A robot's forearm turns on a hollow spindle. This part joins the spindle's rear end to its drive gear and clamps the rear bearing's inner ring on the way. Datum: the spindle's end face, counting rearward.

- Spindle: 140 mm outside, with a 94 mm bore 11 mm deep and eight M12 threads on a 115 mm circle.
- Bearing: the inner ring, 140 mm bore, ends 1 mm ahead of the datum. A shim of 140 × 170 mm, picked at assembly, fills the gap.
- Gear: its web's face is at 106 mm, with a 140 mm recess 3 mm deep for centring. The M12 screws come through it.
- A cable tube's head, 82.9 mm across and 11 mm long, enters from the gear's side with its own O-ring.

Peak torque is 2.4 kN·m. There is oil outside and cables inside, and they must stay apart. The gear has to run true to the spindle. Yearly need: 1,200.

One long clamped stack does three jobs: it drives, centres and preloads. I turn the sleeve from C45 hollow bar, 106 mm between its end faces, so that all the screws' force runs straight through it.

Eight M12 screws at about 70 kN and friction of 0.12 carry 8 × 70 × 0.12 × 0.0575 = 3.9 kN·m, against 2.4. No keys are needed. That force puts some 60 N/mm² of pressure in the sleeve.

At the spindle a 156 mm collar, 14 mm long, reaches 8 mm over the shim and so presses on the bearing's ring. A 94 mm spigot centres the sleeve in the spindle, and the 140 mm outside centres the gear. Both are ground in one set-up with 0.01 mm of play, because any error between them becomes runout at the teeth.

An O-ring groove in the spigot keeps the oil out at one end. At the other, an 83 mm bore takes the cable tube's sealed head.

CAD program (build123d, mm):

```python
"""Preload sleeve. Z points forward along the spindle's axis, and the datum, the spindle's end face, is z = -86."""

import math
from typing import NamedTuple
from build123d import *

X, Y, Z, ORIGIN = Vector(1, 0, 0), Vector(0, 1, 0), Vector(0, 0, 1), Vector(0, 0, 0)
BASE_HEIGHT = 1600
SHOULDER_X, SHOULDER_Z, LOWER_ARM, ELBOW_RISE, FOREARM, HAND = 320, 780, 1280, 200, 1592.5, 200
POSE = (54.5, 33.5, 28.5, 0, 28, 54.5)
LEAD_IN = 0.5
METRIC = {3: (0.5, 3.4, 5.5, 2.5), 4: (0.7, 4.5, 7, 3), 5: (0.8, 5.5, 8.5, 4), 6: (1, 6.6, 10, 5), 8: (1.25, 9, 13, 6), 10: (1.5, 11, 16, 8),
          12: (1.75, 13.5, 18, 10), 16: (2, 17.5, 24, 14), 20: (2.5, 22, 30, 17), 24: (3, 30, 36, 19)}
GEAR_PLAY = 0.01
TUBE_PRESS = 0.08
NOSE = (2, 7)  # the taper that opens a seal's lip: its depth beyond the chamfer, and its length


def spot(axis, level, u, v):
    """The point (u, v) of the plane across an axis: (y, z) across X, (x, z) across Y, (x, y) across Z."""
    return Vector(level, u, v) if abs(axis.X) > 0.9 else Vector(u, level, v) if abs(axis.Y) > 0.9 else Vector(u, v, level)


def polar(radius, angle, centre=(0, 0)):
    return centre[0] + radius * math.cos(math.radians(angle)), centre[1] + radius * math.sin(math.radians(angle))


def circle_of(count, pcd, start=0):
    return [polar(pcd / 2, start + 360 * k / count) for k in range(count)]


def four(u, v, radius=None, centre=(0, 0)):
    """The corners of a rectangle, with their radius if it has one."""
    return [(centre[0] + a * u, centre[1] + b * v) + ((radius,) if radius else ()) for a, b in ((1, 1), (-1, 1), (-1, -1), (1, -1))]


def on(axis, level, points):
    return [spot(axis, level, *p[:2]) for p in points]


def point(frame, p):
    return (frame * Pos(Vector(p))).position


def heading(frame, way):
    return point(frame, Vector(way).normalized()) - frame.position


def standing(at, way, across=None):
    return Plane(origin=at, x_dir=across, z_dir=way).location


class Holes(NamedTuple):
    """Holes from their mouths along a way. kind: drill, ream, or tap (d is then the thread, depth its length)."""

    points: list
    way: Vector
    d: float
    depth: float
    kind: str = "drill"
    fine: float = 0

    @property
    def pitch(self):
        return self.fine or METRIC[self.d][0]

    @property
    def drilled(self):
        if self.kind == "tap":
            return round(self.d - self.pitch + 0.01, 1), math.ceil(self.depth + 2 * self.pitch)
        return round(self.d - (0.2 if self.d <= 13 else 0.5) * (self.kind == "ream"), 1), self.depth

    def at(self, frame):
        return self._replace(points=[point(frame, p) for p in self.points], way=heading(frame, self.way))

    def solids(self):
        d, depth = self.drilled
        thread = [(self.d / 2, 0), (self.d / 2, self.depth), (d / 2, self.depth)][: {"drill": 1, "ream": 2, "tap": 3}[self.kind]]
        tool = turned([(0, 0), *thread, (d / 2, depth), (0, depth + 0.3 * d)])
        return [standing(p, self.way) * tool for p in self.points]

    def threads(self):
        return [{"male": False, "d": self.d, "pitch": self.pitch, "from": list(p), "to": list(p + self.way * self.depth)} for p in self.points]


class Bolting(NamedTuple):
    """Screws whose heads bear at the points, through a grip, into the next piece."""

    m: int
    length: int
    points: list
    way: Vector
    grip: float

    at = Holes.at

    @property
    def clear(self):
        return Holes(self.points, self.way, METRIC[self.m][1], self.grip)

    @property
    def tapped(self):
        return self.through(math.ceil(self.length - self.grip + 2 * METRIC[self.m][0]))

    def through(self, depth):
        return Holes([p + self.way * self.grip for p in self.points], self.way, self.m, depth, "tap")


class Round(NamedTuple):
    """A turned piece: its outside and its bore as steps (diameter, from, to) along Z, with a chamfer on every edge that leads in. noses: where it enters a lip seal."""

    outside: list
    inside: list = ()
    chamfer: float = LEAD_IN
    noses: tuple = ()

    def contour(self, inner=False):
        steps, side, points = (self.inside, -1, []) if inner else (self.outside, 1, [])
        for k, (d, a, b) in enumerate(steps):
            for z, near, into in ((a, k - 1, 1), (b, k + 1, -1)):
                drop = side * (d - steps[near][0]) / 2 if 0 <= near < len(steps) else d
                c = min(self.chamfer, round(drop, 2)) if drop > 0.2 and d else 0
                deep, long = (c + NOSE[0], NOSE[1]) if z in self.noses and not inner else (min(c, drop), c)
                points += [(d / 2 - side * deep, z), (d / 2, z + into * long)][::into] if c else [(d / 2, z)]
        return [p for p, q in zip(points, [None, *points]) if not q or math.dist(p, q) > 1e-6]

    def section(self):
        bore = self.contour(True) or [(0, self.outside[0][1]), (0, self.outside[-1][2])]
        return outline(self.contour() + bore[::-1], Y)


def arcs(corners, inset=0):
    """The corners (u, v, radius) of an outline, moved in by inset: the start, middle, end and signed radius of each one's arc."""
    points = [Vector(c[0], c[1]) for c in corners]
    sense = math.copysign(1, sum(a.cross(b).Z for a, b in zip(points, points[1:] + points[:1])))
    found = []
    for k, (p, corner) in enumerate(zip(points, corners)):
        a, b = (p - points[k - 1]).normalized(), (points[(k + 1) % len(points)] - p).normalized()
        turn = math.atan2(a.cross(b).Z, a.dot(b))
        side = math.copysign(1, turn)
        p = p + Z.cross(a + b) * (sense * inset / (1 + a.dot(b)))
        r = max(corner[2] - inset * side * sense, 1) if len(corner) > 2 else 0
        reach = r * math.tan(abs(turn) / 2)
        centre = p - a * reach + Z.cross(a) * (r * side)
        found.append((p - a * reach, centre + (p - centre).normalized() * r if r else p, p + b * reach, r * side))
    return found


def outline(corners, axis=Z, level=0, inset=0):
    """The sketch of an outline with rounded corners, across an axis."""
    bends = [[spot(axis, level, p.X, p.Y) for p in arc[:3]] for arc in arcs(corners, inset)]
    edges = []
    for before, (start, middle, end) in zip(bends[-1:] + bends, bends):
        edges += [Edge.make_line(before[2], start)] if (start - before[2]).length > 1e-6 else []
        edges += [Edge.make_three_point_arc(start, middle, end)] if (end - start).length > 1e-6 else []
    return Face(Wire(edges))


def turned(profile, at=ORIGIN, way=Z):
    """A profile (radius, height, corner radius) revolved about a way."""
    with BuildPart() as body:
        revolve(outline(profile, Y), Axis.Z)
    return standing(at, way) * body.part


def cut(*features):
    """Takes solids, holes and seats out of the piece that is being built."""
    for drilled in (False, True):
        tools = [tool for feature in features if isinstance(feature, Holes) == drilled for tool in feature.solids()]
        if tools:
            add(tools, mode=Mode.SUBTRACT)


O_GROOVE = (2, 3.15, 2.5)
PEDESTAL = 900
FLOOR_PLATE = 1100
FLOOR_THICK = 20
DUCT, DUCT_LENGTH, DUCT_Y, DUCT_START = (30, 100, 2), 1200, -382, 200  # it ends high enough for the cables to turn out along the floor
TAIL_END = -610
TUBE_1_SEAT = 86
TUBE_1_SEAL = (90, 110, 12)
TUBE_1 = Round([(TUBE_1_SEAT + TUBE_PRESS, 160, 184), (TUBE_1_SEAL[0], 184, 404)], [(78, 160, 404)], 1, (404,))
TAIL_PLATE_THICK = 4
SOCKETS = {"Power socket": (50, 113.5, 50), "Signal socket": (-15, 113.5, 32), "Customer socket": (-68, 113.5, 32)}  # y, z, panel hole
SOCKET_ENDS = (22, 70)
JUNCTION_BOX = four(78, 87, 6)
JUNCTION_AT = (-513, 135, 108)
REAR_WEB_Y = (84, 120)
RECESS_FLOOR = 132
HARNESS_WINDOW = (30, 456, 84)  # x, z, diameter
POWER_TRUNK, LARGE_CABLE = 22, 17  # axes 1 to 3 have cores of 4 mm2; a motor's cable has four of them and five pairs
PASSES = {"Power socket": (2, -24, POWER_TRUNK), "Signal socket": (-19, -22, 10), "Customer socket": (24, -18, 12), "motor 1": (-29, -1, LARGE_CABLE), "motor 2": (-22, 20, LARGE_CABLE), "bundle": (8, 16, 36)}
BOARD_AT = (206, 582)
BOARD_THICK = 1.6
STANDOFF = 10
BOARD_PLUGS = {"bus": (42, -46), "resolvers": (0, -58), "battery": (42, 28)}
BATTERY, BATTERY_AT = (36, 56, 24), (110, 572)
BLOCK = four(15, 55, 3, (193, 472))
BLOCK_FACE, HOOD_LENGTH = BLOCK[1][0], 45
BLOCK_PLUGS = {"Customer socket": (150, 438, 18, 24), "Power socket": (186, 440, 46, 44), "Signal socket": (224, 434, 20, 24),
               "motor 6": (145, 472, 18, 20), "motor 5": (168, 478, 20, 22), "motor 4": (192, 478, 20, 22), "motor 1": (224, 470, 26, 30),
               "tool": (156, 508, 20, 24), "motor 3": (190, 510, 26, 30), "motor 2": (224, 506, 26, 30)}
BELOW_ELBOW = Vector(0, 0, LOWER_ARM)
SPINDLE_SHIM = (140, 170, 1)
ON_AXIS_4 = Z * ELBOW_RISE
REAR_BEARING_X = -85
SPINDLE_END = REAR_BEARING_X - SPINDLE_SHIM[2]
SLEEVE_SPIGOT = 94
SLEEVE_GROOVE = SPINDLE_END + 3.5
TUBE_HEAD = 83
SLEEVE = Round([(140 - GEAR_PLAY, -192, -100), (156, -100, SPINDLE_END), (SLEEVE_SPIGOT - GEAR_PLAY, SPINDLE_END, SPINDLE_END + 10)], [(TUBE_HEAD, -192, -180), (80, -180, SPINDLE_END + 10)], 1)
SLEEVE_SCREWS = Bolting(12, 140, on(Z, -207, circle_of(8, 115)), Z, SPINDLE_END + 207)
REDUCER_6_X = 128
REDUCER_6_AT = standing(X * REDUCER_6_X, X, Y)
FLANGE_FACE = HAND - REDUCER_6_X
DECK_TOP = -140
DECK_THICK = 15
DECK_UNDER = DECK_TOP - DECK_THICK
SPACER_TO_CLAMP = Pos(0, 0, FLANGE_FACE) * standing(ORIGIN, -Z, -Y)
JAW_Y = 400
CYLINDER_BACK = -120
ANGLE = 120
GUIDE_HEIGHT = 40
CYLINDER_X, CYLINDER_Z, STROKE = 100, -240, 160
CYLINDER = 54
CYLINDER_LENGTH = 105 + STROKE
JAW_TOP = DECK_UNDER - GUIDE_HEIGHT
PORTS_Y = (CYLINDER_BACK + 16, CYLINDER_BACK + CYLINDER_LENGTH - 16)
VALVE, VALVE_AT = (90, 110, 76), (150, 20)


def lathed(piece, *features):
    with BuildPart() as body:
        revolve(piece.section(), Axis.Z)
        cut(*features)
    return body.part


BOARD_ON, BATTERY_ON = (standing(spot(Y, RECESS_FLOOR, *at), Y, across) for at, across in ((BOARD_AT, -Z), (BATTERY_AT, -X)))
SLEEVE_HOLES = Holes([p + Z * 15 for p in SLEEVE_SCREWS.points], Z, METRIC[12][1], SLEEVE_SCREWS.grip - 15)


def o_ring_groove(d, start):
    return turned([(d / 2 - O_GROOVE[0], start), (d / 2 + 1, start), (d / 2 + 1, start + O_GROOVE[1]), (d / 2 - O_GROOVE[0], start + O_GROOVE[1])])


BASE = Pos(0, 0, BASE_HEIGHT) * Rot(0, 0, 180)
FRAME = BASE * Rot(0, 0, POSE[0])
ARM = FRAME * Pos(SHOULDER_X, 0, SHOULDER_Z) * Rot(0, POSE[1], 0)
ELBOW = ARM * Pos(BELOW_ELBOW) * Rot(0, POSE[2], 0)
TUBE_FRAME = ELBOW * Pos(ON_AXIS_4) * Rot(POSE[3], 0, 0)
WRIST = TUBE_FRAME * Pos(FOREARM, 0, 0)
TILT = WRIST * Rot(0, POSE[4], 0)
FLANGE = TILT * Rot(POSE[5], 0, 0) * REDUCER_6_AT
CLAMP = FLANGE * SPACER_TO_CLAMP
FLOOR = Location()
cables = []


def via(body, frame, *stops):
    """Points of a cable's route in a link's frame, each with its direction if that is given."""
    return [(body, point(frame, stop[:3]), heading(frame, stop[3]) if stop[3:] else None) for stop in stops]


def faired(route):
    """A route with a direction at every point."""
    chords = [ORIGIN, *((b[1] - a[1]).normalized() for a, b in zip(route, route[1:])), ORIGIN]
    return [(body, p, way or (chords[k] + chords[k + 1]).normalized()) for k, (body, p, way) in enumerate(route)]


def cable(d, finish, route):
    cables.append({"d": d, "finish": finish, "through": [[body, list(p), list(way)] for body, p, way in faired(route)]})


def through_window(name):
    u, v, _ = PASSES[name]
    return via("frame", FRAME, *((HARNESS_WINDOW[0] + u, REAR_WEB_Y[0] + y, HARNESS_WINDOW[1] + v, Y) for y in (-10, 10)))


def to_plug(name, d, start):
    """From the window to a line's plug on the block, round one bend of three diameters."""
    at, tail, r = point(FRAME.inverse(), start[1]), Vector(BLOCK_FACE - HOOD_LENGTH, *BLOCK_PLUGS[name][:2]), 3 * d + 1
    way = Vector(tail.X - at.X - HOOD_LENGTH / 2, 0, tail.Z - at.Z).normalized()
    corner = Vector(at.X, tail.Y, at.Z)
    return via("frame", FRAME, (*(corner - Y * r), Y), (*(corner + way * r), way), (*tail, X))


def to_block(name):
    route = through_window(name)
    return route + to_plug(name, PASSES[name][2], route[-1])


TRUNKS = {"Power socket": (6, -6), "Signal socket": (-16, -4), "Customer socket": (20, -19)}  # places in the protection tube
SOCKET_BACK, SOCKET_FRONT = TAIL_END - TAIL_PLATE_THICK + SOCKET_ENDS[0], TAIL_END - TAIL_PLATE_THICK - SOCKET_ENDS[1]
for name, (u, v) in TRUNKS.items():
    y, z, _ = SOCKETS[name]
    cable(PASSES[name][2], "black rubber", via("base", BASE, (SOCKET_BACK, y, z, X), (-300, y, z - 15), (u - 90, v, 70, X), (u, v, TUBE_1.inside[0][1], Z)) + via("frame", FRAME, (u, v, 360, Z)) + to_block(name))
y, z, _ = SOCKETS["Power socket"]
BOX_SIDE = JUNCTION_AT[0] - JUNCTION_BOX[0][0], JUNCTION_AT[1] + 24
FLOOR_CABLES = [(16, "#1c3478", (*BOX_SIDE, 120)), (POWER_TRUNK, "black", (SOCKET_FRONT, *SOCKETS["Power socket"][:2])), (16, "#1c3478", (SOCKET_FRONT, *SOCKETS["Signal socket"][:2]))]
for k, (d, colour, (x, y, z)) in enumerate(FLOOR_CABLES):
    duct = (PEDESTAL + DUCT[0]) / 2, DUCT_Y + 30 * (k - 1)
    cable(d, colour + " rubber", via("base", BASE, (x, y, z, -X))
          + via("base", FLOOR, (85 - x, -y - 50, 1615, -Z), (620 + 20 * k, -y - 170, 1510 - 25 * k), (550, duct[1] + 30, 1495 - 10 * k), (*duct, DUCT_START + DUCT_LENGTH, -Z), (*duct, DUCT_START - 50, -Z),
                (FLOOR_PLATE / 2 + 40, duct[1], FLOOR_THICK + d / 2, X)))
VALVE_Y = VALVE_AT[1] + VALVE[1] / 2
VALVE_Z = DECK_TOP + 36
HOSE_Y = JAW_Y - ANGLE - STROKE - 24
for k, side in enumerate((-1, 1)):
    rear, front = (via("flange", CLAMP, (side * CYLINDER_X, y, CYLINDER_Z - CYLINDER / 2 - 16, Z)) for y in PORTS_Y)
    cable(8, "black plastic", via("flange", CLAMP, (120 + 15 * k, VALVE_Y, VALVE_Z, Y), (75, 160 + 12 * k, -100), (side * 12, 140, DECK_UNDER), (side * 12, HOSE_Y, JAW_TOP), (side * 24, 40, -275), (side * 70, -62, -328)) + rear)
    cable(8, "black plastic", via("flange", CLAMP, (160 + 15 * k, VALVE_Y, VALVE_Z, Y), (100, 190 + 12 * k, -100), (side * 34, 150, DECK_UNDER), (side * 34, HOSE_Y, JAW_TOP), (side * 36, HOSE_Y - 6, -260),
                                  (side * 66, 108, -322)) + front)
for name, d, y, z in (("bus", 5, 190, 516), ("resolvers", 8, 214, 498)):
    cable(d, "grey rubber", via("frame", FRAME, (BLOCK[0][0], y, z, X)) + via("frame", FRAME * BOARD_ON, (*BOARD_PLUGS[name], STANDOFF + BOARD_THICK, -Z)))
for colour, pole in (("red", -1.25), ("black", 1.25)):
    (x, z), (u, v) = BATTERY_AT, BOARD_PLUGS["battery"]
    cable(1.6, colour + " rubber", via("frame", FRAME, (x, RECESS_FLOOR + BATTERY[2], z + 2 * pole, Y), (x + 34, 186, z - 16 + 2 * pole)) + via("frame", FRAME * BOARD_ON, (u, v + pole, STANDOFF + BOARD_THICK, -Z)))

result = lathed(SLEEVE, o_ring_groove(SLEEVE_SPIGOT, SLEEVE_GROOVE), SLEEVE_HOLES)
```
